We need the frame of a small racing quadcopter, 3,000 a year. Datum: centre of its top face, x toward the tail.

- Motors stand on top at x ±38.2, y ±36 mm, each on four M2 screws on a 9 mm circle, at 45 degrees to the line to the centre. A 3 mm clip spins just under each motor's foot, on a shaft end that reaches 1.35 mm down.
- Three 1.2 mm wires run inward from each motor, side by side.
- Circuit boards: M2 screws at ±10, ±10.
- Cover: oval rim 43.4 x 36 mm, M2 screws at ±16.4, ±7.6, and 1.4 mm pegs, 1.5 mm long, at (18.8, 6.4) and (-18.8, -6.4).
- A 10 mm strap crosses the middle and holds a 60 g pack underneath.
- Two 2.3 mm battery wires leave at the tail and need an anchor for a 1.8 mm cable tie.

A 20 N knock on one motor, up or down, must not bend it for good. Propellers blow down past it.

The knock decides the section. With 2 mm sheet and arms 5.2 mm wide, the lever from motor to arm root is about 31 mm, so the stress is 20 x 31 / 3.47 = about 180 MPa. Aluminium 7075-T6 bears that with a wide margin. The arm also covers three wires, 3.6 mm together, and blocks little air.

All features go straight through, so one milling set-up cuts holes and outline. The arm roots have 1.5 mm fillets.

Each motor pad has four lobes, one per screw, with 1.6 mm of metal outside the hole and hollow sides between. A 4.2 mm hole clears the spinning clip. The strap passes two slots of 13 x 2.4 mm.

At the tail a tab is notched to a 5 mm waist, so the tie can't slide off. The notch leaves only 0.35 mm beside the rear peg hole. I accept that because the peg only locates; the cover's screws carry the load.

CAD program (build123d, mm):

```python
"""Plate. The origin is the centre of its underside, so the top face lies at z = 2."""

import math
from build123d import *

M2_CLEAR = 2.2
WHEELBASE, ARM_ANGLE = 105, 43.3  # the X is a little longer than wide
ARM_L, ARM_W, ARM_FLARE, ARM_ROOT_R = WHEELBASE / 2, 5.2, 11, 1.5
PLATE_T = 2.0
PAD_R, PAD_TIP, PAD_WAIST, PAD_CORNER_R = 7.2, 3.2, 5.0, 0.6
FOOT_PCD, FOOT_RELIEF = 9, 4.2  # motor foot: 4 x M2 on a 9 mm circle
STACK_PITCH = 20  # stack pattern 20 x 20, M2
PLATE_RIM = 0.2
STRAP_Y = 8.5
STRAP_SLOT = (13, 2.4)
CENTRE_HOLE_D = 8
TAB_X, TAB_W, TAB_WAIST, TAB_NOTCH = 23.6, 8.8, 5, 2.4  # the battery lead is tied to this tab
TIE_X = 21.1
ROTORS = [  # name; side in x, y; the last three values aren't used here
    ("rear right", 1, 1, 1, -172, 8),
    ("front right", -1, 1, -1, 136, 136),
    ("rear left", 1, -1, -1, 20, 20),
    ("front left", -1, -1, 1, -64, -64),
]
DOME_X = 21.7
DOME_Y = 18
BOSS_X = 16.4
BOSS_Y = 7.6
PEG_X = 18.8
PEG_Y = 6.4
PEG_HOLE = 1.5


def polar(r, angle):
    return r * math.cos(math.radians(angle)), r * math.sin(math.radians(angle))


def corners(x, y):
    return [(sx * x, sy * y) for _, sx, sy, *_ in ROTORS]


MOTOR_X, MOTOR_Y = polar(ARM_L, ARM_ANGLE)
ARMS = [math.degrees(math.atan2(y, x)) for x, y in corners(MOTOR_X, MOTOR_Y)]
POSTS = corners(STACK_PITCH / 2, STACK_PITCH / 2)
BOSSES = corners(BOSS_X, BOSS_Y)
PEGS = [(side * PEG_X, side * PEG_Y) for side in (1, -1)]
FOOT_HOLES = [polar(FOOT_PCD / 2, 45 + 90 * k) for k in range(4)]


def arm_outline():
    """One arm along +x, with its four-lobed motor pad."""
    def lobe(angle, side):
        return Vector(ARM_L, 0) + Vector(PAD_R, side * PAD_TIP / 2).rotate(Axis.Z, angle)

    with BuildSketch(mode=Mode.PRIVATE) as arm:
        with BuildLine():
            for side in (1, -1):
                flank = Line((0, side * ARM_W / 2), (ARM_L - ARM_FLARE, side * ARM_W / 2))
                TangentArc(flank @ 1, lobe(side * 135, side), tangent=(1, 0))
            Line((0, ARM_W / 2), (0, -ARM_W / 2))
            for angle in (-135, -45, 45, 135):
                Line(lobe(angle, -1), lobe(angle, 1))
            for angle in (-90, 0, 90):
                ThreePointArc(lobe(angle - 45, 1), Vector(ARM_L, 0) + Vector(*polar(PAD_WAIST, angle)), lobe(angle + 45, -1))
        make_face()
        necks = arm.vertices().filter_by(lambda v: v.X > ARM_L - PAD_R - 1).group_by(Axis.X)[0]
        fillet(arm.vertices().filter_by(lambda v: v.X > necks[0].X + 1), PAD_CORNER_R)
        fillet(arm.vertices().filter_by(lambda v: abs(v.X - necks[0].X) < 0.01), 2 * ARM_ROOT_R)
    return arm.sketch


def plate_outline():
    """The oval under the canopy, four arcs between the arms, and the tab at its tail."""
    a, b = DOME_X + PLATE_RIM, DOME_Y + PLATE_RIM
    x, y = polar(1 / math.hypot(*(v / h for v, h in zip(polar(1, ARM_ANGLE), (a, b)))), ARM_ANGLE)
    arm = arm_outline()
    with BuildSketch(mode=Mode.PRIVATE) as outline:
        with BuildLine():
            for s in (1, -1):
                ThreePointArc((s * x, -y), (s * a, 0), (s * x, y))
                ThreePointArc((-x, s * y), (0, s * b), (x, s * y))
        make_face()
        for angle in ARMS:
            add(arm.rotate(Axis.Z, angle))
        fillet(outline.vertices().filter_by(lambda v: abs(v.X) < a - 1 and abs(v.Y) < b), ARM_ROOT_R)
        Rectangle(TAB_X, TAB_W, align=(Align.MIN, Align.CENTER))
        with GridLocations(0, TAB_WAIST + TAB_W, 1, 2), Locations((TIE_X, 0)):
            SlotOverall(TAB_W, TAB_NOTCH, rotation=90, mode=Mode.SUBTRACT)
        fillet(outline.vertices().filter_by(lambda v: v.X > TIE_X - TAB_NOTCH and TAB_W / 2 - 0.01 < abs(v.Y) < TAB_W), PAD_CORNER_R)
    return outline.sketch


def motor_screw_places():
    return [(Rot(0, 0, angle) * Pos(ARM_L + x, y)).position for angle in ARMS for x, y in FOOT_HOLES]


outline = plate_outline()
with BuildPart() as plate:
    with BuildSketch():
        add(outline)
        with Locations(*motor_screw_places(), *POSTS, *BOSSES):
            Circle(M2_CLEAR / 2, mode=Mode.SUBTRACT)
        with Locations(*PEGS):
            Circle(PEG_HOLE / 2, mode=Mode.SUBTRACT)
        with Locations(*corners(MOTOR_X, MOTOR_Y)):
            Circle(FOOT_RELIEF / 2, mode=Mode.SUBTRACT)
        with Locations((0, STRAP_Y), (0, -STRAP_Y)):
            SlotOverall(*STRAP_SLOT, mode=Mode.SUBTRACT)
        Circle(CENTRE_HOLE_D / 2, mode=Mode.SUBTRACT)
    extrude(amount=PLATE_T)

result = plate.part
```
